The label roll of an applicator sits behind the end of the main frame plate. This part carries it there.

Datum: the roll's axis; first figure rearward, second upward, in mm.
- Frame plate: ends at -80, with its top at -74. M8 threads at -190 and -110, each at -157 and -97. The part lies on its inner face and should shift a few millimetres lengthwise.
- Spindle post, on the part's inner side: M8 threads at -15 and +31, each at -137 and -92.
- A web roller's mount, inner side: one M8 screw at (84, -217).
- A spring stud, outer side: M5 at (45, -150). Its 20 mm spring passes over the post's screws with its axis 14.5 mm from the part's outer face.
- Load: roll and spindle, 90 N, at 190 mm inward from that outer face.

Build quantity is 150 a year.

All the interfaces lie on two parallel faces, so a flat plate will do. It is cut by laser from 10 mm 6061.

The load stands far to one side and twists the plate between the frame and the post: 90 N x 185 mm is 16.7 N m. The plate is 103 mm high there. That gives about 5 MPa of shear and lets the roll sink about 0.3 mm.

Four slots, 9 mm wide, let the support move 4 mm either way along the frame. A short tongue reaches down and back to the web roller, so one plate holds both the roll and the roller that follows it. Inside and outside corners are rounded to 5 mm.

The spring's coils pass only 4.5 mm above the outer face. Cap heads would foul them, so the post's M8 screws are countersunk flush. The cone takes 4.5 mm of the 10 mm thickness. The stud's M5 thread is tapped straight through.

The part in CadQuery (millimetres):

```python
"""Reel support."""

import cadquery as cq
from math import cos, radians, sin

PLATE_T = 10
SPINE_Z = 318
IDLERS = {"front roller": (-12, -38), "lower idler": (655, -38), "upper idler": (1014, 175)}
UNWIND = (930, 392)
POST_SCREWS = [(y, z) for y in (915, 961) for z in (255, 300)]  # countersunk, so that the dancer's spring passes over them
REEL_SUPPORT_Y, REEL_SUPPORT_Z = (715, 985), 215
REEL_SLOTS = [(y, z) for y in (740, 820) for z in (235, 295)]
DANCER = (940, 354)
DANCER_ANGLE = -34
LEVER_TURN = 90
LEVER_L = 28
STUD_D = 6
SPRING_ANGLE = -60
DANCER_SPRING_L = 96
CLEARANCE = {3: 3.4, 4: 4.5, 5: 5.5, 6: 6.6, 8: 9, 10: 11}
SINK_RATIO = 2.24  # ISO 10642


def polar(centre, radius, angle, aside=0):
    """The point so far from centre at that angle, moved aside to the left."""
    c, s = cos(radians(angle)), sin(radians(angle))
    return centre[0] + radius * c - aside * s, centre[1] + radius * s + aside * c


LEVER_ANGLE = DANCER_ANGLE + LEVER_TURN
LEVER_STUD = polar(DANCER, -LEVER_L, LEVER_ANGLE)
SPRING_ANCHOR = polar(LEVER_STUD, DANCER_SPRING_L + STUD_D, SPRING_ANGLE)


def from_unwind(spots):
    return [(u - UNWIND[0], v - UNWIND[1]) for u, v in spots]


(front, rear), (y, z) = REEL_SUPPORT_Y, IDLERS["upper idler"]
corners = [(front, REEL_SUPPORT_Z), (rear - 30, REEL_SUPPORT_Z), (y - 8, z - 16), (y + 16, z - 16), (y + 16, z + 16), (rear, REEL_SUPPORT_Z + 25), (rear, SPINE_Z), (front, SPINE_Z)]
result = (
    cq.Workplane("YZ")
    .polyline(from_unwind(corners))
    .close()
    .extrude(-PLATE_T)
    .edges("|X")
    .fillet(5)
    .pushPoints(from_unwind(REEL_SLOTS))
    .slot2D(8 + CLEARANCE[8], CLEARANCE[8])
    .cutBlind(-PLATE_T)
    .pushPoints(from_unwind(POST_SCREWS))
    .cskHole(CLEARANCE[8], SINK_RATIO * 8, 90)
    .pushPoints(from_unwind([(y, z)]))
    .hole(CLEARANCE[8])
    .pushPoints(from_unwind([SPRING_ANCHOR]))
    .hole(5)
)
```
